Four of these stand round a pump impeller, a quarter turn apart. They gather the water thrown off its rim and slow it down, so that speed becomes pressure. That makes 80,000 a year.

All radii are from the shaft's axis. The impeller's rim is at 82 mm and turns clockwise, seen from the motor. The casing's wall is at 98 mm. Each vane stands between two flat plates 1.5 mm thick and 12.5 mm apart. Both plates have the same two slots for each vane, 5.5 × 1.9 mm, centred at radii of 87.5 and 90.2 mm. The second lies 45° further clockwise. The slots lie 2° off the tangent, so that the vane moves outward as it goes clockwise.

The duty is 100 l/min of clean water, up to 80 °C. The vane must find its own place at assembly.

Each vane has to collect a quarter of the flow and then widen its passage gently. Its hollow side is an arc of 88 mm radius, centred 2.5 mm off the shaft's axis in both directions. Over its quarter turn it moves out from 85.5 to 90.5 mm. That 5 mm holds the next vane's 1.5 mm thickness and a 3.5 mm throat.

A straight tail of 30 mm follows, along which the passage opens to about 8.5 mm. At 100 l/min the water slows from 1.67 × 10⁶ / (4 × 3.5 × 12.5) = 9.5 m/s to about 3.9 m/s. The tail's outer corner ends 0.4 mm from the casing's wall, so a 32 mm tail would hit it.

The nose stays 3.5 mm clear of the impeller.

The vane is blanked from 1.5 mm 304 sheet and bent to one constant radius. Two tabs on each edge, 4 mm long, place it in the slots and end level with the plates' outer faces for welding.

The part in CadQuery (millimetres):

```python
"""Guide vane. Its arc gathers a quarter of the flow; along its straight tail the passage widens from 3.5 to 8.5 and slows the water."""

import math

import cadquery as cq

VANE_TAIL = 2
TAB_L, TAB_SHARES = 4, (0.25, 0.75)  # tabs on both edges place each vane between its plates for welding
DIFFUSER_T = 1.5
GUIDES = 4
GUIDE_R = 88
GUIDE_H = 12.5
GUIDE_TAIL = 30
THROAT = 3.5
GUIDE_SHIFT = (THROAT + DIFFUSER_T) / 2

OUTER_R = GUIDE_R + DIFFUSER_T
MID = math.sqrt(0.5)


def guide_plane(z):
    """A workplane on the axis of the guide vane's arc, which ends one throat outside the next vane's nose."""
    return cq.Workplane("XY", origin=(-GUIDE_SHIFT, -GUIDE_SHIFT, z))


def vane(z, height):
    """The vane's outline, nose to tail, extruded from z."""
    return (
        guide_plane(z)
        .moveTo(-GUIDE_TAIL, -OUTER_R)
        .lineTo(0, -OUTER_R)
        .threePointArc((OUTER_R * MID, -OUTER_R * MID), (OUTER_R, 0))
        .lineTo(OUTER_R, VANE_TAIL)
        .lineTo(GUIDE_R, VANE_TAIL)
        .lineTo(GUIDE_R, 0)
        .threePointArc((GUIDE_R * MID, -GUIDE_R * MID), (0, -GUIDE_R))
        .lineTo(-GUIDE_TAIL, -GUIDE_R)
        .close()
        .extrude(height)
    )


tab_h = GUIDE_H + 2 * DIFFUSER_T
tabs = (
    guide_plane(-DIFFUSER_T)
    .polarArray(
        GUIDE_R,
        -TAB_SHARES[0] * 360 / GUIDES,
        -(TAB_SHARES[1] - TAB_SHARES[0]) * 360 / GUIDES,
        len(TAB_SHARES),
        fill=False,
    )
    .rect(TAB_L, TAB_L)
    .extrude(tab_h)
    .intersect(vane(-DIFFUSER_T, tab_h))
)

guide = vane(0, GUIDE_H).union(tabs)

result = guide
```
